This is the base plate of a robot's turning camera head, 100 a year. All positions are from the pan axis, x along the head and y across it. Two side plates, 6 mm thick, stand on it with their inner faces at y = 59.5 mm to each side, and each takes two M3 screws from below at x = 44 mm to each side. A bearing hub with a 37.8 mm spigot comes from below on four M4 screws on a 52 mm circle. On top, a worm drive's bracket takes M4 screws at x = -42.5, y = -14 and -1, and pushes with 150 N. An encoder reader takes M3 screws at x = 25.3, y = 7.5 to each side. A circuit board's spacers screw in at x = 44 to each side, y = 8 and -50. A rubber seal's lip runs on the underside on a 97 mm circle and keeps dust out.

Side plates, hub, worm drive and board all locate on this plate, but it is flat, so it is laser-cut from 6 mm 6061, drilled and tapped, tumbled, and powder-coated with the threads and the 38 mm hole masked.

It measures 106 x 131 mm. The width reaches the outer faces of the side plates, and the length leaves 4.5 mm beyond the seal's circle on each side. The 38 mm hole centres the hub's spigot with 0.2 mm of play. Powder lies 0.06 to 0.1 mm thick on each wall, which would take 0.12 to 0.2 mm of that play and clog the threads, so both stay bare.

Six millimetres give more than eight turns of an M4 thread, so the hub and the worm bracket screw straight into the plate and need no nuts. The side plates' screws pass through 3.4 mm holes.

No hole cuts the seal's track. The hub, bracket and reader threads and the nearer two board threads lie inside it, and the other holes lie outside.

The model, in CadQuery:

```python
"""Head floor."""

import math
import cadquery as cq

CLEARANCE = {3: 3.4, 4: 4.5, 5: 5.5, 6: 6.6, 8: 9, 12: 12.5}
HEAD_L = 106
HEAD_IN = 59.5
HEAD_WALL = 6
HEAD_SCREW_X = 44
BOSS_D = 38
PAN_HUB_PCD = 52
MODULE = 0.8
TEETH = 50
WORM_D = 14
ENCODER_RING, READER, READER_GAP = (38, 6), (12, 22, 12), 0.3  # the gap is set on a feeler gauge
BRACKET_SCREW_OUT = 15.5
BRACKET_SCREWS = (-14, -1)
HEAD_BOARD_HOLES = (88, 58)
HEAD_BOARD_Y = -21
HEAD_OUT = HEAD_IN + HEAD_WALL
LEAD_ANGLE = math.degrees(math.asin(MODULE / WORM_D))
WHEEL_PITCH_D = MODULE * TEETH / math.cos(math.radians(LEAD_ANGLE))
WORM_X = -(WHEEL_PITCH_D + WORM_D) / 2
SIDES = (1, -1)

READER_X = ENCODER_RING[0] / 2 + READER_GAP + READER[0] / 2
READER_POINTS = [(READER_X, side * (READER[1] / 2 - 3.5)) for side in SIDES]
BRACKET_POINTS = [(WORM_X - BRACKET_SCREW_OUT, y) for y in BRACKET_SCREWS]
HEAD_BOARD_POINTS = [(x * HEAD_BOARD_HOLES[0] / 2, HEAD_BOARD_Y + y * HEAD_BOARD_HOLES[1] / 2) for x in SIDES for y in SIDES]

floor = (
    cq.Workplane("XY")
    .rect(HEAD_L, 2 * HEAD_OUT)
    .circle(BOSS_D / 2)
    .extrude(-HEAD_WALL)
    # cheeks
    .rarray(2 * HEAD_SCREW_X, 2 * HEAD_IN + HEAD_WALL, 2, 2)
    .hole(CLEARANCE[3])
    # hub
    .polarArray(PAN_HUB_PCD / 2, 0, 360, 4)
    .hole(4)
    # board
    .pushPoints(HEAD_BOARD_POINTS)
    .hole(3)
    # for the worm drive's bracket and the encoder reader
    .pushPoints(BRACKET_POINTS)
    .hole(4)
    .pushPoints(READER_POINTS)
    .hole(3)
)

result = floor
```
